Between a small motor and the greased gearbox of a robot wheel drive sits a closing plate, which joins the two and locates the free ends of two gear pins. Taking z = 0 at the motor's front and x, y from its axis, the 37 mm gearbox cup with its 34.6 mm room meets the plate at z = 4; the motor has a 7.96 mm pilot 2 mm long and two M2.5 threads at 8.5 mm radius, 77° and 257°, for M2.5 x 4 screws that may enter it by 2 mm at most, and three M2 screws come from the cup at 15.6 mm radius, 90°, 210° and 330°, down to z = 1. The 2.5 mm m6 pins stand at (-7.7, 4.6) and (5.3, 3.8) from z = 0.4 upward, their gears begin at z = 4.2 and 8.1, and a stalled wheel loads the second pin with up to 70 N, shared with the cup; 6,000 plates are needed a year.

Two bosses of different height and a dished inside suit zinc die casting at this volume. The web is 2.4 mm thick, so the M2.5 x 4 screws enter the motor by 1.6 mm and stay under the 2 mm limit. The rim keeps the full 4 mm, which gives the M2 screws 3 mm of thread.

The pin bosses are 4.6 mm across at the web and rise to z = 4.0 and 7.9. That leaves 0.2 mm under each gear and supports the pins close to their load.

The outside has 1° of draft. Pilot bore, pin holes and threads are cut from the seam side in one set-up, so motor and gears share one position. The pilot bore is 8 mm. The pin holes are reamed to 2.52 mm, so pins already fixed in the cup slip in and locate the plate.

CAD program (CadQuery, mm):

```python
"""Rear plate."""

from math import acos, atan2, cos, degrees, hypot, radians, sin, tan
import cadquery as cq

OFFSET = 7  # the output shaft lies this far under the motor's axis
BOX_D, HOUSING_L, PLATE_L = 37, 18, 4
ROOM_D = 34.6
DRAFT_IN = 1
CAST_FILLET = 0.4
TIE_R = 15.6  # 15.8 would leave too thin a wall beside the heads on the drafted cup
TIE_ANGLES = (90, 210, 330)
LOBE_D = 4
PLATE_WEB, PILOT_D, BOSS_D, MOTOR_CLEAR = 2.4, 8, 4.6, 2.7  # the web keeps the plate screws' tips off the motor's coils
PIN_D = 2.5
PIN_SLIP_D = PIN_D + 0.02
LEAD_IN = 0.3
MODULE = 0.5
PINION_N, FIRST_N, SECOND_N, OUTPUT_N, SMALL_N = 9, 27, 40, 36, 12
FIRST_Z, SECOND_Z = -17.8, -13.9  # lower faces of the two compound gears, counted from the cup's outer face, 22 mm above the motor's front
END_PLAY = 0.2
SECOND_SWING = 64  # direction of the second pin from the output shaft
CENTRES = [MODULE * n / 2 for n in (PINION_N + FIRST_N, SMALL_N + SECOND_N, SMALL_N + OUTPUT_N)]
MOTOR_SCREW_R, MOTOR_SCREW_ANGLES = 8.5, (77, 257)  # the heads lie between the first wheel and the second pin's boss


def polar(r, angle, centre=(0, 0)):
    return centre[0] + r * cos(radians(angle)), centre[1] + r * sin(radians(angle))


def bearing(a, b):
    """Direction from a to b."""
    return degrees(atan2(b[1] - a[1], b[0] - a[0]))


MOTOR_AT, OUTPUT_AT = (0, 0), (0, -OFFSET)
SECOND_AT = polar(CENTRES[2], SECOND_SWING, OUTPUT_AT)
SECOND_R = hypot(*SECOND_AT)
FIRST_AT = polar(CENTRES[0], bearing(MOTOR_AT, SECOND_AT) + degrees(acos((CENTRES[0] ** 2 + SECOND_R ** 2 - CENTRES[1] ** 2) / (2 * CENTRES[0] * SECOND_R))))
TIE_HOLES = [polar(TIE_R, a) for a in TIE_ANGLES]
MOTOR_HOLES = [polar(MOTOR_SCREW_R, a) for a in MOTOR_SCREW_ANGLES]


def gear_room():
    """The room for the gears at the seam, with a lobe for each long screw."""
    lobes = [
        cq.Location(cq.Vector(*polar(TIE_R + LOBE_D / 2, a), 0), cq.Vector(0, 0, 1), a)
        for a in TIE_ANGLES
    ]
    return (
        cq.Sketch()
        .circle(ROOM_D / 2)
        .push(lobes)
        .slot(LOBE_D, LOBE_D, mode="s")
        .reset()
        .clean()
        .vertices()
        .filter(lambda v: hypot(v.X, v.Y) > ROOM_D / 2 - 0.01 and v.X < ROOM_D / 2 - 0.01)
        .fillet(1)
        .reset()
    )


def plate_bosses():
    """Place and height of the bosses that the compound gears run on."""
    return [(at, z - END_PLAY + HOUSING_L + PLATE_L) for at, z in ((FIRST_AT, FIRST_Z), (SECOND_AT, SECOND_Z))]


def plate_casting():
    """The shallow dish as it leaves the die: motor side at z = 0, seam at PLATE_L."""
    dish = cq.Workplane(
        obj=cq.Solid.makeCone(BOX_D / 2 - PLATE_L * tan(radians(DRAFT_IN)), BOX_D / 2, PLATE_L)
    )
    dish = dish.edges("<Z").chamfer(LEAD_IN)
    room = (
        cq.Workplane("XY", origin=(0, 0, PLATE_L))
        .placeSketch(gear_room())
        .extrude(-(PLATE_L - PLATE_WEB), taper=4 * DRAFT_IN)
    )
    dish = dish.cut(room)
    for at, top in plate_bosses():
        boss = (
            cq.Workplane("XY", origin=(*at, PLATE_WEB))
            .circle(BOSS_D / 2)
            .extrude(top - PLATE_WEB, taper=2 * DRAFT_IN)
        )
        dish = dish.union(boss)
    dish = dish.edges().filter(lambda e: abs(e.Center().z - PLATE_WEB) < 0.001).fillet(CAST_FILLET)
    pilot = cq.Solid.makeCone(PILOT_D / 2 - 0.5, PILOT_D / 2 - 0.35, PLATE_WEB)
    return dish.cut(cq.Workplane(obj=pilot))


casting = plate_casting()
plate = (
    casting
    .cut(cq.Workplane("XY").circle(PILOT_D / 2).extrude(PLATE_WEB))
    .copyWorkplane(cq.Workplane("XY"))
    .pushPoints(MOTOR_HOLES)
    .circle(MOTOR_CLEAR / 2)
    .cutThruAll()
    .copyWorkplane(cq.Workplane("XY"))
    .pushPoints(TIE_HOLES)
    .circle(1)
    .cutThruAll()
)
for at, top in plate_bosses():
    plate = (
        plate.copyWorkplane(cq.Workplane("XY", origin=(0, 0, top)))
        .pushPoints([at])
        .cskHole(PIN_SLIP_D, PIN_D + 2 * LEAD_IN, 90)
    )

result = plate
```
